- Ties the front ends of two steel end blocks that carry the wheels of a walk-behind lifting machine.
- The blocks' inner faces are 512 mm apart and parallel. Each is 40 mm thick, with an 11 mm hole on the beam's axis for a screw from outside.
- The beam travels ±50 mm sideways with the blocks, across the front of the chassis, which ends 39 mm behind the beam's axis. The floor is 165 mm below.
- Load: take 26.4 kN in tension and 16 kN in compression from the sideways shift along the beam, plus knocks from site debris.
- Mud, rain and wash-down.
- Quantity: 200 a year.

A straight tie between two flat faces needs no more than a bar cut to length. It is 40 mm square S355, sawn to 512 mm and tapped M10 on its axis at both ends, then powder coated.

The axial load is small for it: 26,400 / 1,600 = 16.5 MPa. The section is there for knocks, and for a broad, square seat against each block. Its half-width of 20 mm leaves 19 mm to the chassis as the beam slides past. Square bar also gives flats to hold while the end screws are tightened; a round one would spin with the first screw.

The holes are 30 mm deep. An M10 × 60 screw through the 40 mm block engages 20 mm, twice its diameter. Its stress at 26.4 kN is about 455 MPa, inside the 640 MPa yield of grade 8.8.

CAD program (CadQuery, mm):

```python
"""Axle beam."""

import cadquery as cq

BLOCK_Y = 256
BEAM_W = 40

length = 2 * BLOCK_Y
thread = 10

result = (
    cq.Workplane("XY")
    .box(BEAM_W, BEAM_W, length)
    .faces(">Z").workplane().hole(thread, 3 * thread)
    .faces("<Z").workplane().hole(thread, 3 * thread)
)
```
